Cap for both shoulders of a small robot, behind its chest shell. Datum: the middle, the rear face of the front chest frame, and the height of the two shell screws.

- Those 2.2 mm thread-forming screws come through the frame 41.7 mm either side and stand 7 mm out behind it. They should hold this cover too.
- The shoulder servos' tops are 5.3 mm below the datum.
- The arms turn in planes 48.5 mm from the middle.
- Neck, head and frame lugs need 24 mm free to each side, back to the rear frame's outer face at 35 mm.
- Behind that frame, from 37 mm back, a receiver hangs with its underside 6.2 mm up.
- Flat sensor leads climb behind that frame and run rearward, 0.7 mm above the datum.
- The chest shell in front rises to 13 mm.
- 3,000 a year.

The head's free space cuts the cover nearly in two, so it becomes two caps joined by a low strip behind the neck. One ABS moulding with 1.8 mm walls does this and needs no third screw.

The caps rise 13.2 mm above the screws, level with the chest shell, and end 0.3 mm short of the turning arms. The strip passes just behind the rear frame and tops out at 5.8 mm, 0.4 below the receiver. An opening 60 mm wide and 2.8 mm high under its rear wall lets the leads through.

Two ears, about 4 mm thick with 1.7 mm pilots, lie against the front frame. The shell's own screws bite in them, so one pair of screws holds shell and cover. The mould parts at the lower rim, and a slide from the front forms the ears' holes.

The part in CadQuery (millimetres):

```python
"""Shoulder cover. Caps both shoulders behind the chest shell; the chest's screws run into its two ears.

Y points to the robot's back and Z up, from the middle between its hips: the brief's datum lies at (0, -21, 135.8)."""

import cadquery as cq

PILOT = 1.7
PLATE = 3
PLATE_HALF = 19
SHOULDER_X = 48.5
CHEST_Y = -5
CHEST_FRONT, CHEST_BACK = CHEST_Y - PLATE_HALF, CHEST_Y + PLATE_HALF
SHELL_SCREW = (41.7, 135.8)
COVER_HALF, COVER_LOW, COVER_TOP, COVER_SADDLE, COVER_BACK, COVER_NECK, COVER_WALL, LEAD_WAY = SHOULDER_X - 0.3, 135, 149, 141.6, 18.5, 24.5, 1.8, (60, 2.8)


def both_sides(points):
    """An outline from its right half."""
    return [*points, *[(-x, y) for x, y in reversed(points) if x]]


def downward(y, z):
    """A workplane at a height, facing down."""
    return cq.Workplane(cq.Plane(origin=(0, y, z), xDir=(1, 0, 0), normal=(0, 0, -1)))


def cover_body(inset):
    half, top, back, low = COVER_HALF - inset, COVER_TOP - inset, COVER_BACK - inset, COVER_LOW - inset
    ridge = [(half - 0.2, top - 6 + 0.6 * inset), (half - 6.2 + 0.6 * inset, top), (35 + 0.3 * inset, top - 0.8), (COVER_NECK - 1.5 + 0.3 * inset, COVER_SADDLE - inset)]
    side = [(CHEST_FRONT - 3, low), (back, low), (back - 0.2, top - 2.5), (back - 2.7, top), (CHEST_FRONT - 3, top)]
    return (
        cq.Workplane("XZ", origin=(0, back, 0))
        .polyline(both_sides([(half, low), *ridge]))
        .close()
        .extrude(back - CHEST_FRONT + inset)
        .intersect(cq.Workplane("YZ").polyline(side).close().extrude(half, both=True))
    )


x, z = SHELL_SCREW
face = CHEST_FRONT + PLATE

ear_blocks = (
    downward(face + 2.1, COVER_TOP)
    .pushPoints([(s * (x + 1.5), 0) for s in (1, -1)])
    .rect(11, 4.4)
    .extrude(COVER_TOP - z + 3.5, taper=0.5)
)
ears = (
    downward(face + 2.1, COVER_LOW + 1)
    .pushPoints([(s * x, 0) for s in (1, -1)])
    .rect(7, 4.15)
    .extrude(COVER_LOW + 4.4 - z, taper=0.5)
)
neck = (
    cq.Workplane("XY", origin=(0, CHEST_BACK + 0.6 - 25, COVER_LOW))
    .rect(2 * COVER_NECK, 50)
    .extrude(COVER_TOP - COVER_LOW)
    .edges("|Z")
    .fillet(1.2)
)
# leads pass under the rear wall
lead_way = (
    cq.Workplane("XY", origin=(0, COVER_BACK, COVER_LOW))
    .rect(LEAD_WAY[0], 6)
    .extrude(LEAD_WAY[1], taper=3)
)
pilots = (
    cq.Workplane("XZ", origin=(0, face - 0.2, z))
    .pushPoints([(s * x, 0) for s in (1, -1)])
    .circle(PILOT / 2)
    .extrude(-4.6)
)

cover = (
    cover_body(0)
    .cut(cover_body(COVER_WALL).cut(ear_blocks))
    .union(ears)
    .cut(neck)
    .cut(lead_way)
    .cut(pilots)
)

result = cover
```
